This part joins a seed hopper to the chassis plate and encloses the disc that doses the seed. Datum: the robot's centreline on the plate; x left, y rearward, in mm.

- Disc: 38 across, 3.2 thick, on the plate, axis at (11.5, 0). Its horn screw, 3.8 across, may reach 5.2 high. One cell, 4.4 wide, swings from (0, -8) to a drop hole, 7 wide, at (0, 8), bulging to x = -2.5.
- Seed: 3 to 3.5, from a 16 x 15 outlet at (0, -9).
- Wiper: a soft T, 1.5 thick, head 22 x 2, flap 7 wide, hanging across the cell's path at y = -1.5 to 0.
- Dowels: 3 mm, at (±27.5, -17), which may be 0.4 out.
- Three M3 x 20 screws at (±35, -17) and (0, 22) pass the hopper's 2.4 ears, this part and the 3 plate, and need 5 of thread below.
- Screw heads on the plate, 5.5 wide and 2.4 high: (22, -21.5), (-16, 6).

Seed must never jam against a hard edge. 20 a year.

A hard edge over a moving cell would shear seed, so behind the throat the cell meets only the wiper. Past it runs a tunnel 7.6 mm wide, whose roof is 7 mm above the plate. That is two seeds high: one that slips under the flap rides on to the drop hole.

The wiper's head lies in a 2 mm groove above the tunnel, which makes the housing 9 mm high. The screws allow that: 20 - 2.4 - 9 - 3 leaves 5.6 mm of thread.

The disc's chamber has 0.6 mm of room round and over it, with a 7 mm recess for the horn's screw. One dowel hole, beside the disc, is round and 3.2 mm wide, and locates the housing. The far one is a slot 4 mm long, so an error in spacing doesn't bind. Recesses clear the two screw heads; the larger one also saves material.

It is printed in ASA on its roof, with the chamber open upward. The throat's floor beside the disc, a ledge in its front right corner, then starts 5.8 mm above the bed and needs support.

CAD program (CadQuery, mm):

```python
"""Meter housing. No hard edge stands over the cell's path: what the wiper doesn't sweep back bends it aside and rides on in the tunnel."""

import math
import cadquery as cq

M3_CLEAR = 3.4
LEAD_IN = 0.4
HORN_HUB_D = 7
POCKET_R = 14
SEED_SWING = 70
METER_X = POCKET_R * math.cos(math.radians(SEED_SWING / 2))
SEED_DISC_D, SEED_DISC_T, SEED_GAP, METER_H = 38, 3.2, 0.6, 9
THROAT = (16, 15)
THROAT_R = 2
WIPER_T = 1.5
WIPER_HEAD_W = 22
WIPER_HEAD_H = 2
THROAT_Y = -WIPER_T - THROAT[1] / 2
TUNNEL_X, TUNNEL_W, TUNNEL_L, TUNNEL_H = -1.5, 7.6, 12, METER_H - WIPER_HEAD_H  # two seeds high, from the wiper to beyond the drop hole
METER_BOLTS = [(-35, -17), (35, -17), (0, 22)]
EAR_D = 9
EAR_L = 12
TAIL_BOLTS = [(22, -21.5), (-16, 6)]  # screws whose heads stand on the plate, under this part
DOWELS = [(s * 27.5, -17) for s in (-1, 1)]
DOWEL_D = 3
DOWEL_PLAY = 0.2
DOWEL_SLIDE = 0.8
METER_SIDE = [(32.5, -24), (32.5, 6), (26, 17), (8, 25)]
UP = (True, True, False)


def both_sides(side):
    """A closed outline from its half on +x."""
    return [*side, *((-x, y) for x, y in reversed(side))]


def dowel_holes(depth, wall=0.0, taper=0):
    """A slot for the far dowel, in line with both, and a round hole for the near one."""
    far, near = DOWELS
    width = DOWEL_D + DOWEL_PLAY + 2 * wall
    slot = cq.Workplane().center(*far).slot2D(DOWEL_SLIDE + width, width).extrude(depth, taper=taper)
    hole = cq.Workplane().center(*near).circle(width / 2).extrude(depth, taper=taper)
    return slot.add(hole).combine()


def bolt_ears():
    ears = cq.Workplane()
    for x, y in METER_BOLTS:
        angle = 90 - math.copysign(90, x) if x else 90
        ears.add(
            cq.Workplane(origin=(x, y, 0))
            .transformed(rotate=(0, 0, angle))
            .center(-EAR_L / 2, 0)
            .slot2D(EAR_L + EAR_D, EAR_D)
            .extrude(METER_H)
        )
    return ears.combine()


def throat():
    return (
        cq.Workplane(origin=(0, THROAT_Y, SEED_DISC_T))
        .rect(*THROAT)
        .extrude(METER_H)
        .edges("|Z")
        .fillet(THROAT_R)
    )


room = SEED_DISC_T + SEED_GAP
disc_r = SEED_DISC_D / 2 + SEED_GAP

housing = (
    cq.Workplane()
    .polyline(both_sides(METER_SIDE))
    .close()
    .extrude(METER_H)
    .edges("|Z")
    .fillet(4)
    .union(bolt_ears())
    .cut(cq.Workplane().pushPoints(METER_BOLTS).circle(M3_CLEAR / 2).extrude(METER_H))
    .cut(dowel_holes(METER_H))
    .cut(throat())
)

disc = cq.Workplane(origin=(METER_X, 0, 0))
housing = (
    housing.cut(disc.circle(disc_r).extrude(room))
    .cut(disc.circle(disc_r + LEAD_IN).extrude(LEAD_IN, taper=45))
    .cut(disc.circle(HORN_HUB_D / 2).extrude(room + 2))  # for the horn's screw
)

tunnel = cq.Workplane(origin=(TUNNEL_X, -WIPER_T - 1, room)).box(
    TUNNEL_W, TUNNEL_L + WIPER_T + 1, TUNNEL_H - room, centered=(True, False, False)
)
housing = housing.cut(tunnel)

# groove for the wiper's head, with a lead-in
half = WIPER_T / 2 + 0.1
groove = (
    cq.Workplane("YZ", origin=(TUNNEL_X, -WIPER_T / 2, TUNNEL_H))
    .polyline(both_sides([(half, 0), (half, WIPER_HEAD_H - LEAD_IN), (half + LEAD_IN, WIPER_HEAD_H)]))
    .close()
    .extrude(WIPER_HEAD_W / 2 + 0.2, both=True)
)
housing = housing.cut(groove)

# lightening pocket, which also clears the other screw's head
housing = housing.cut(cq.Workplane(origin=(-19, 0, 0)).box(16, 22, room + 2, centered=UP))

# for the head of the front screw on the plate
housing = housing.cut(cq.Workplane().center(*TAIL_BOLTS[0]).circle(3.2).extrude(3))

housing = housing.cut(dowel_holes(LEAD_IN, wall=LEAD_IN, taper=45))

result = housing
```
